- The main hinge of a crane attachment: the lower part, with a 1,000 kg pipe, tilts on it through 110 degrees.
- Positions from the hinge's middle, equal on both sides.
- Lower part: lever plates from 24 to 44 mm and ears from 74 to 94 mm, all bored 50 H7.
- Upper part: legs from 49 to 69 mm, with greased flanged bushes of 50 mm bore.
- The pin stays still in the lower part and turns in the bushes.
- Load: up to 140 kN, shared by the two legs.
- It must be held against turning and sliding out. One ear's outer face has room for that; at the other the pin should end flush.
- Rain, mud, rough handling; greased by hand gun.
- 100 a year.

Each leg puts 70 kN on the pin, between a lever plate and an ear whose middles are 50 mm apart. Bending is at most 70 × 50 / 4 = 875 Nm, about 71 MPa at 50 mm. A grease hole comes out right there and can triple that at its edge, to some 210 MPa; 42CrMo4, quenched and tempered, yields at 650 MPa in this size. Bush pressure sets the diameter: 70,000 / (50 × 20) = 70 MPa. The pin is turned from 55 mm bar of 42CrMo4, drilled and ground to 0.06 mm under size as a running surface. Bright bar of 50 mm can come 0.1 mm under size, which leaves nothing to grind.

It is 188 mm long, from ear to ear. One end carries on as a spigot 30 mm in diameter and 10 long. A flat flag is welded to it and screwed to the ear, which stops both turning and sliding with a single screw. 42CrMo4 can crack if it is welded cold, so this end is preheated to 250 to 300 °C and left to cool slowly under a blanket.

The bushes are 118 mm apart with a lever plate beside each, so each gets its own grease way, one from either end. The ways come out at the middle of the legs. The nipples sit in wells 11 mm deep, where a knock can't shear them off.

CAD program (CadQuery, mm):

```python
"""Tilt pin. z runs along it from the flush end, 94 mm from the hinge's middle, to the end with the spigot."""

import math
import cadquery as cq


def tan(degrees):
    return math.tan(math.radians(degrees))


M8_FINE_D = 8
PIN_PLAY = 0.06  # comes off every pin
DRILL_POINT = 0.5 / tan(70)  # of the diameter
SHIM_T = 2  # shim rings DIN 988 take up what plate and weld leave of a gap; the fitter picks them to leave 1 of play

HEAD_GAP, SIDE_T, DOUBLER_T = 98, 12, 8
HEAD_Y = HEAD_GAP / 2 + SIDE_T
LEG_Y = HEAD_Y + DOUBLER_T
TILT_PIN_D = 50
TILT_COLLAR_T = 2.5
FLAG_T = 10
FLAG_SPIGOT = 30
EAR_T, EAR_Y = 20, LEG_Y + TILT_COLLAR_T + SHIM_T + 0.5
NIPPLE_WELL_D, NIPPLE_WELL, GREASE_D = 18, 11, 7


def turn(points):
    """Revolves a closed section of (r, z) points about z."""
    return cq.Workplane("XZ").polyline(points).close().revolve(360, (0, 0, 0), (0, 1, 0))


def pin_r(d):
    return (d - PIN_PLAY) / 2


def greaseway(z, inward, reach, r):
    """A sunk nipple in a pin's end at z, and the way from it to the bush."""
    thread_end = NIPPLE_WELL + 8
    depth = reach + 4
    section = [
        (0, 0),
        (NIPPLE_WELL_D / 2, 0),
        (NIPPLE_WELL_D / 2, NIPPLE_WELL),
        (M8_FINE_D / 2, NIPPLE_WELL),
        (M8_FINE_D / 2, thread_end),
        (GREASE_D / 2, thread_end),
        (GREASE_D / 2, depth),
        (0, depth + DRILL_POINT * GREASE_D),
    ]
    bore = turn([(x, z + inward * y) for x, y in section])
    outlet = cq.Workplane("YZ", origin=(0, 0, z + inward * reach)).circle(4 / 2).extrude(r + 1)
    return bore.union(outlet)


def flagged_pin(d, length):
    r, spigot_r, end = pin_r(d), FLAG_SPIGOT / 2, length + FLAG_T
    return turn([
        (0, 0),
        (r - 1.5, 0),
        (r, 1.5),
        (r, length - 0.5),
        (r - 0.5, length),
        (spigot_r, length),
        (spigot_r, end - 1),
        (spigot_r - 1, end),
        (0, end),
    ])


TILT_PIN_L = 2 * (EAR_Y + EAR_T)
TILT_PIN_REACH = EAR_Y + EAR_T - (HEAD_GAP / 2 + LEG_Y) / 2

result = (
    flagged_pin(TILT_PIN_D, TILT_PIN_L)
    .cut(greaseway(0, 1, TILT_PIN_REACH, pin_r(TILT_PIN_D)))
    .cut(greaseway(TILT_PIN_L + FLAG_T, -1, TILT_PIN_REACH + FLAG_T, pin_r(TILT_PIN_D)))
)
```
